- Two jobs in a vacuum interrupter: close the moving end of the bellows airtight round the stem, and keep arc droplets off its thin folds.
- Datum: back face of the moving contact, 56 mm across.
- Stem: 22 mm up to 5.5 mm above the datum, where a 26 mm shoulder faces down. Brazed joint.
- Bellows: 33 mm bore, 44 mm over the folds. Its end stands 1.5 mm above the datum and has a plain cuff 2.5 mm long. Brazed joint.
- Surroundings: a floating shield narrows to 61.4 mm inside. Keep at least 3 mm from it, with no sharp edge towards it, for 75 kV impulse.
- Air inside the bellows pushes with 118 N.
- Moves 13 mm with the stem; 50,000 a year.

One drawing in 0.8 mm stainless does both jobs. In the middle a boss rises 4 mm above the floor. At 32.9 mm it fits the bellows' 33 mm bore and gives the 2.5 mm cuff a lap to braze on. The top of the boss has a 22.2 mm hole for the stem's foot and lies flat under the 26 mm shoulder, which makes a second face to seal.

The outer wall is a 49 mm cup, 10 mm high, leaving 1.7 mm round the folds. Its rim turns outward and comes straight back down for 8.4 mm. That puts the cut edge close behind the contact, where the field is weak, and leaves only a round bend facing the gap.

Over this rim the part is 53.8 mm across. It stays in the shadow of the 56 mm contact and 3.8 mm from the surrounding shield. The deep shape needs several draws with an anneal. Nickel plating then helps the braze to wet.

The part in OpenSCAD (millimetres):

```openscad
// Bellows shield. z = 0 is the underside of its floor, 0.7 mm above the back face of the moving contact.

$fn = 192;

BRAZE_GAP = 0.1;    // on diameter, in turned holes
PIERCED_GAP = 0.2;  // on diameter, in pierced holes
SHIELD_T = 0.8;
BEND_R = 0.8;
CURL_R = BEND_R + SHIELD_T;
HOOD_D = 49;
HOOD_H = 10;
HOOD_R = 2.4;
HOOD_BOSS = 4;
BELLOWS_BORE = 33;
CUFF_SEAT = BELLOWS_BORE - BRAZE_GAP;
FOOT_D = 22;

inside = CUFF_SEAT - 2 * SHIELD_T;
hole_r = (FOOT_D + PIERCED_GAP) / 2;

// Centres of the bends in the half section, [radius, z]
boss_top = [inside / 2 - BEND_R, HOOD_BOSS - BEND_R];
boss_root = [inside / 2 + CURL_R, CURL_R];
hood_corner = [HOOD_D / 2 - HOOD_R, HOOD_R];
rim = [HOOD_D / 2 + BEND_R, HOOD_H - CURL_R];

// Points of an arc about c from angle a to angle b
function arc(c, r, a, b, n = 36) =
    [for (i = [0:n]) let (t = a + (b - a) * i / n) c + r * [cos(t), sin(t)]];

module half_section() {
    polygon(concat(
        // underside, from the hole outward
        [[hole_r, HOOD_BOSS]],
        arc(boss_top, BEND_R, 90, 0),
        arc(boss_root, CURL_R, 180, 270),
        arc(hood_corner, HOOD_R, 270, 360),
        arc(rim, BEND_R, 180, 0),
        // the cut edge lies in the lee of the contact cup
        [[rim[0] + BEND_R, 0], [rim[0] + CURL_R, 0]],
        // upper side, from the rim back inward
        arc(rim, CURL_R, 0, 180),
        arc(hood_corner, HOOD_R - SHIELD_T, 360, 270),
        // boss for the bellows' inner cuff
        arc(boss_root, BEND_R, 270, 180),
        arc(boss_top, CURL_R, 0, 90),
        [[hole_r, HOOD_BOSS + SHIELD_T]]
    ));
}

rotate_extrude()
    half_section();
```
